The plate closes the open end of a buoy's leg round a water jet's nozzle. The buoy also stands on it.

Datum: the jet's axis, y toward the deck; z = 0 at the leg's end face, outward positive.
- Leg: 164 mm wide, from y = −60 to +153 mm, with rounded sides. M4 nuts at (±56, 51) and (±36, 125) mm.
- Nozzle: 46 mm outside, ending at z = +1.5 mm. It must not touch the plate.
- Intake cover: a curved 3 mm shell along the keel, its outer crown at y = −60 mm. Its foot ends at z = −1 mm and needs locating from inside.
- Spent cooling water and the pocket's air must get out, high up; no such opening wider than 5 mm.
- Load: 75 N standing, plus knocks on quay and sand.
- Nothing but the plate may touch the ground.
- Sun and salt water. 1,200 a year.

Sun and knocks point to ASA, and 1,200 a year with a curved outline, a collar and a lip point to injection moulding.

The plate is 3 mm thick, so the nozzle's end stays 1.5 mm inside its outer face. It follows the port leg's section; on the starboard leg, a mirror image, its deck corners are up to 4 mm out. The four screw holes are countersunk from outside, which keeps the heads off the ground.

A collar rises 2 mm on the inside round the nozzle and leaves about 0.8 mm of air all round. Along the keel, a curved lip rises 3 mm inside the intake cover, 0.3 mm clear of it. The cover's foot starts 1 mm from the leg's end, so the lip reaches 2 mm into it.

Five upright slots, each 20 mm long and 4.6 mm wide, stand side by side at a pitch of 9 mm, their middles 61 mm above the axis. Air and cooling water leave through them. The collar has draft, and the part draws straight from a two-part mould.

CAD program (build123d, mm):

```python
"""Tail plate. The jet's axis lies at y = -71; z = 0 is the plate's outer face, and z runs into the leg, whose end face is at z = 3."""

import functools
from build123d import *

TAIL = 3  # the hull ends on the tail plates
LEG_X = 299
STATIONS = [
    (217, -10, 381, -10, 131, 82, 0.50, 0.50, 0.50, 0.79, 0.70),
    (213, 145, 385, 145, 131, 82, 0.50, 0.465, 0.465, 0.80, 0.70),
    (209, 290, 389, 295, 131, 82, 0.50, 0.43, 0.43, 0.81, 0.70),
    (203, 395, 389, 431, 126, 82, 0.50, 0.44, 0.44, 0.82, 0.70),
    (191, 471, 355, 577, 139, 82, 0.47, 0.46, 0.48, 0.81, 0.68),
    (166, 519, 299, 732, 152, 82, 0.42, 0.48, 0.47, 0.77, 0.68),
    (130, 532, 225, 874, 162, 83, 0.38, 0.51, 0.48, 0.73, 0.69),
    (66, 525, 112, 974, 171, 88, 0.36, 0.53, 0.54, 0.70, 0.69),
    (0, 519, 0, 1000, 174, 91, 0.35, 0.55, 0.55, 0.69, 0.69),
]
SEAT_Y = -97
POCKET_Y = 6
TAIL_SCREWS = [(x, y) for side in (1, -1) for x, y in ((56 * side, -20), (36 * side, 54))]
CLEAR_M4 = 4.5
SINK_M4 = 9
KEEL_Y, PLATE_HALF, PLATE_T = -131, 52, 3
SLOT_W = 4.6
SLOT_PITCH = 9
VENTS = 5
AXIS_Y = -71  # as low as the intake cover lets it lie, so that the pump stays primed
SHELL = 3
NOZZLE_D = 40
UP = (Align.CENTER, Align.CENTER, Align.MIN)


@functools.cache
def slopes(values):
    """Slopes of the fair curve through one column of the stations."""
    m = [values[1] - values[0]] * (len(values) - 1) + [values[-1] - values[-2]]
    for _ in range(30):
        for i in range(1, len(values) - 1):
            m[i] = (3 * (values[i + 1] - values[i - 1]) - m[i - 1] - m[i + 1]) / 4
    return m


@functools.cache
def station(s):
    """The section at s: 0 is the port tail, 8 the centreline, 16 the starboard tail."""
    rows = STATIONS + [(-r[0], r[1], -r[2], *r[3:]) for r in STATIONS[-2::-1]]
    k = min(max(int(s), 0), len(rows) - 2)
    t = s - k
    return [(1 - t) ** 2 * ((1 + 2 * t) * c[k] + t * slopes(c)[k]) + t * t * ((3 - 2 * t) * c[k + 1] + (t - 1) * slopes(c)[k + 1]) for c in zip(*rows)]


def skin_point(s, turn):
    """Round a section in quarters: 0 deck, 1 inner edge, 2 keel, 3 outer edge."""
    xi, zi, xo, zo, keel, deck, crown, *full = station(s)
    quarter, t = divmod(turn % 4, 1)
    edge, depth, k = [(0, deck, full[2]), (0, -keel, full[0]), (1, -keel, full[1]), (1, deck, full[3])][int(quarter)]
    t = t if quarter % 2 else 1 - t
    across = crown + (edge - crown) * ((1 - t) ** 2 * (1 + 2 * t) + 3 * k * t * t * (1 - t))
    return Vector(xi + (xo - xi) * across, depth * (t * t * (3 - 2 * t) + 3 * k * t * (1 - t) ** 2), zi + (zo - zi) * across)


def inward(s, turn, h=0.001):
    return (skin_point(s + h, turn) - skin_point(s - h, turn)).cross(skin_point(s, turn + h) - skin_point(s, turn - h)).normalized()


def skin_section(s, inset):
    """Four cubic quarters, drawn in by inset square to the skin."""
    xi, zi, xo, zo, *_ = station(s)
    across, up = Vector(xo - xi, 0, zo - zi).normalized(), Vector(0, 1, 0)

    def point(turn):
        normal = inward(s, turn)
        in_plane = across * normal.dot(across) + up * normal.Y
        return skin_point(s, turn) + in_plane * (inset / in_plane.dot(in_plane))

    quarters = []
    for q, (leave, arrive) in enumerate([(across, up), (up, across)] * 2):
        a, middle, b = point(q), point(q + 0.5), point((q + 1) % 4)
        bulge = (middle - (a + b) / 2) * (8 / 3)
        quarters.append(Edge.make_bezier(a, a + leave * bulge.dot(leave), b + arrive * bulge.dot(arrive), b))
    return Wire(quarters)


def keel_side(y):
    """A plane at y that looks toward the keel; its x and y are the buoy's x and z."""
    return Plane.XZ.offset(-y)


def plate_section(inset):
    """The intake cover's outline, from edge to edge; with an inset, the room inside the cover."""
    half, crown = PLATE_HALF - 1.25 * inset, KEEL_Y + inset
    with BuildSketch() as section:
        with BuildLine():
            Bezier((-half, SEAT_Y), (0, 2 * crown - SEAT_Y), (half, SEAT_Y))
            Line((half, SEAT_Y), (-half, SEAT_Y))
        make_face()
    return section.sketch


outline = Face(skin_section(0, 0).translate((-LEG_X, 0, -STATIONS[0][1])))
lip_out, lip_in, collar = plate_section(PLATE_T + 0.3), plate_section(PLATE_T + 2.1), NOZZLE_D / 2 + SHELL + 0.8
with BuildPart() as lip:  # locates the foot of the intake cover
    extrude(lip_out, TAIL + 3, dir=(0, 0, 1))
    extrude(lip_in, TAIL + 3, dir=(0, 0, 1), mode=Mode.SUBTRACT)
    split(bisect_by=keel_side(SEAT_Y - 6), keep=Keep.TOP)
with BuildPart() as plate:
    extrude(outline, TAIL, dir=(0, 0, 1))
    add(lip.part)
    with Locations((0, AXIS_Y)):  # collar round the nozzle
        Cone(collar + 2.2, collar + 2, TAIL + 2, align=UP)
        Cone(collar - 0.1, collar + 0.1, TAIL + 2, align=UP, mode=Mode.SUBTRACT)
    with BuildSketch():  # the pocket's air and the spent cooling water leave here
        with Locations((0, POCKET_Y - 16)), GridLocations(SLOT_PITCH, 0, VENTS, 1):
            SlotOverall(20, SLOT_W, rotation=90)
    extrude(amount=TAIL, mode=Mode.SUBTRACT)
    with Locations(*[Pos(x, y) * Rot(180, 0, 0) for x, y in TAIL_SCREWS]):
        CounterSinkHole(CLEAR_M4 / 2, SINK_M4 / 2, counter_sink_angle=90)

result = plate.part
```
